- Carries a candle's piston in a brass tube, guides it, and holds it by friction at any height.
- Datum: the tube's axis, and the height of the knob's axis.
- Tube: 22.4 mm bore, with a 4 mm slot on one side. Free length 33 mm below the datum.
- Knob: it acts through the slot, 21.5 mm from the axis, and screws into a tapped brass bush. The bush has an 8 mm body, which reaches inward to the tube's axis, and a ductile 5.5 mm spigot. Its shoulder sits 9.1 mm from the axis, and it must not spin.
- Piston: a flat-bottomed cup, 7 mm deep, whose underside is 18 mm up. A 2.5 mm rivet on the axis holds it.
- Hold 150 g plus about 23 g of moving parts in a waxed bore (friction 0.1). Drag in a dry bore (0.3): about 6 N.
- A 100 N shove on the knob at its stop turns the bush with up to 950 N·mm.
- It enters from the tube's top. Wax and hot water reach it.
- 20,000 a year.

Holding 173 g takes 1.7 N, so at a friction of 0.1 the bore needs at least 17 N of pressure. I aim for 20 N, which also gives 6 N dry.

One piece of 0.5 mm hard 301 stainless strip does it, blanked and formed on a multi-slide. A flat spine faces the slot and takes the bush in a hexagonal hole, 5.6 mm across flats, so that it can't spin. Two fingers reach round and rub opposite the slot on curled tips. Each is formed about 1.2 mm wider than it sits, for an estimated 5 N. The spine's round corners press back.

Wings above and below the fingers guide the sleeve from 20 mm below the knob's axis to 17.4 mm above. With the piston's rim, the guide is 45 mm long, so the offset push can't jam it.

The spine's top folds over as an 8 mm wide lid for the piston and lands on the wings under load. The fingers' lower edges slope by 10 degrees to lead them in. How the strip bears the 100 N shove is to be tested.

CAD program (OpenSCAD, mm):

```openscad
// Friction spring. A spine with two pairs of wings and a pair of fingers; its upper end is the lid, which lands on the wings under load.

$fn = 96;
eps = 0.01;

BORE = 22.4;  // the drawn tube's own; socket for the standard 7/8 inch (22.2) taper candle
RIVET_HOLE = 2.7;
PISTON_Z = 18;  // its underside above the knob's axis, so that its rim rises level with the mouth
SLEEVE_D = BORE - 0.5;
STRIP = 0.5;
STRIP_BEND = 2;
RUN = 1;  // the straight after each bend
CORNER_ANGLE = 40;  // the flat spine takes the bush, and its two round corners ride on the bore
SKIRT = 8.5;
NOTCH_W = 6;  // behind the slot the spine is notched up to SKIRT
WING_ANGLE = 127;
WING_ENDS = [-20, -1.5, 6];  // a lower and an upper pair of wings guide it
FINGER_ANGLE = 115;
FINGER_CURL = 45;
FINGER_PROUD = 0.13;  // a pair of fingers between them rub the bore on curled tips
FINGER_SLIT = 1;
FINGER_RAMP = 10;  // their lower edges rise, which leads them into the mouth
LID_W = 8;
LID_GAP = 0.1;
LID_RELIEF = 3;  // the spine's end folds over the wings and carries the piston
BUSH_SPIGOT = 5.5;
BUSH_HEX = BUSH_SPIGOT + 0.1;
BEND_R = STRIP_BEND + STRIP / 2;  // of the strip's middle line
WING_R = (SLEEVE_D - STRIP) / 2;
COS = cos(CORNER_ANGLE);
SIN = sin(CORNER_ANGLE);
CORNER_AT = [(WING_R - BEND_R) * COS + RUN * SIN, (WING_R - BEND_R) * SIN - RUN * COS];
ROOT = [WING_R * COS, WING_R * SIN];  // where wings and fingers leave the spine
SPINE_X = CORNER_AT[0] + BEND_R;
WING_TOP = PISTON_Z - STRIP - LID_GAP;
SPINE_TOP = WING_TOP - LID_RELIEF;
WINGS = [[WING_ENDS[0], WING_ENDS[1]], [WING_ENDS[2], WING_TOP]];
FINGER = [WING_ENDS[1] + FINGER_SLIT, WING_ENDS[2] - FINGER_SLIT];

// Stations [x, y, heading] along a middle line of runs [length, 0] and left bends [radius, angle].
function stations(at, moves, i = 0) =
    i == len(moves) ? [at] :
    let (
        size = moves[i][0],
        angle = moves[i][1],
        h = at[2],
        n = angle == 0 ? 1 : ceil($fn * angle / 360),
        end = angle == 0
            ? [at[0] + size * cos(h), at[1] + size * sin(h), h]
            : [at[0] + size * (sin(h + angle) - sin(h)),
               at[1] + size * (cos(h) - cos(h + angle)),
               h + angle]
    )
    concat(
        [for (k = [0 : n - 1])
            let (t = h + angle * k / n)
            [at[0] + size * (sin(t) - sin(h)), at[1] + size * (cos(h) - cos(t)), t]],
        stations(end, moves, i + 1)
    );

// Outline of the strip along its middle line.
module strip(start, heading, moves) {
    line = stations([start[0], start[1], heading], moves);
    outer = [for (s = line) [s[0] + STRIP / 2 * sin(s[2]), s[1] - STRIP / 2 * cos(s[2])]];
    inner = [for (s = line) [s[0] - STRIP / 2 * sin(s[2]), s[1] + STRIP / 2 * cos(s[2])]];
    polygon(concat(outer, [for (i = [len(inner) - 1 : -1 : 0]) inner[i]]));
}

// finger, with its rising lower edge
module finger() {
    difference() {
        translate([0, 0, FINGER[0]])
            linear_extrude(FINGER[1] - FINGER[0])
                strip(ROOT, 90 + CORNER_ANGLE, [
                    [WING_R + FINGER_PROUD, FINGER_ANGLE], [RUN, 0], [BEND_R, FINGER_CURL], [RUN, 0]
                ]);
        rotate([90, 0, 0])
            linear_extrude(2 * SLEEVE_D, center = true)
                polygon([
                    [ROOT[0], FINGER[0]],
                    [ROOT[0] - SLEEVE_D, FINGER[0] + SLEEVE_D * tan(FINGER_RAMP)],
                    [ROOT[0] - SLEEVE_D, FINGER[0] - eps],
                    [ROOT[0], FINGER[0] - eps]
                ]);
    }
}

// half the sleeve: spine with its corner, wings and finger
module half_sleeve() {
    translate([0, 0, WING_ENDS[0]])
        linear_extrude(SPINE_TOP - WING_ENDS[0])
            strip([SPINE_X, -eps], 90, [
                [CORNER_AT[1] + eps, 0], [BEND_R, CORNER_ANGLE], [RUN + eps, 0]
            ]);
    for (wing = WINGS)
        translate([0, 0, wing[0]])
            linear_extrude(wing[1] - wing[0])
                strip(ROOT, 90 + CORNER_ANGLE, [[WING_R, WING_ANGLE], [RUN, 0]]);
    finger();
}

// lid, folded over from the spine and rounded at its end
module lid() {
    intersection() {
        rotate([90, 0, 0])
            linear_extrude(LID_W, center = true)
                strip([SPINE_X, SPINE_TOP - eps], 90, [
                    [PISTON_Z - STRIP / 2 - BEND_R - SPINE_TOP + eps, 0],
                    [BEND_R, 90],
                    [SPINE_X - BEND_R + SLEEVE_D, 0]
                ]);
        translate([0, 0, SPINE_TOP - 1])
            cylinder(d = SLEEVE_D, h = PISTON_Z - SPINE_TOP + 2);
    }
}

module rivet_hole() {
    translate([0, 0, PISTON_Z - 2 * STRIP])
        cylinder(d = RIVET_HOLE, h = 3 * STRIP);
}

// hexagon for the bush, and the notch below it
module bush_hex() {
    rotate([0, 90, 0])
        cylinder(d = BUSH_HEX / cos(30), h = SLEEVE_D, $fn = 6);
}

module notch() {
    rotate([90, 0, 90])
        linear_extrude(SLEEVE_D)
            translate([0, -SKIRT - SLEEVE_D / 2])
                offset(r = STRIP)
                    square([NOTCH_W - 2 * STRIP, SLEEVE_D - 2 * STRIP], center = true);
}

difference() {
    union() {
        half_sleeve();
        mirror([0, 1, 0]) half_sleeve();
        lid();
    }
    rivet_hole();
    bush_hex();
    notch();
}
```
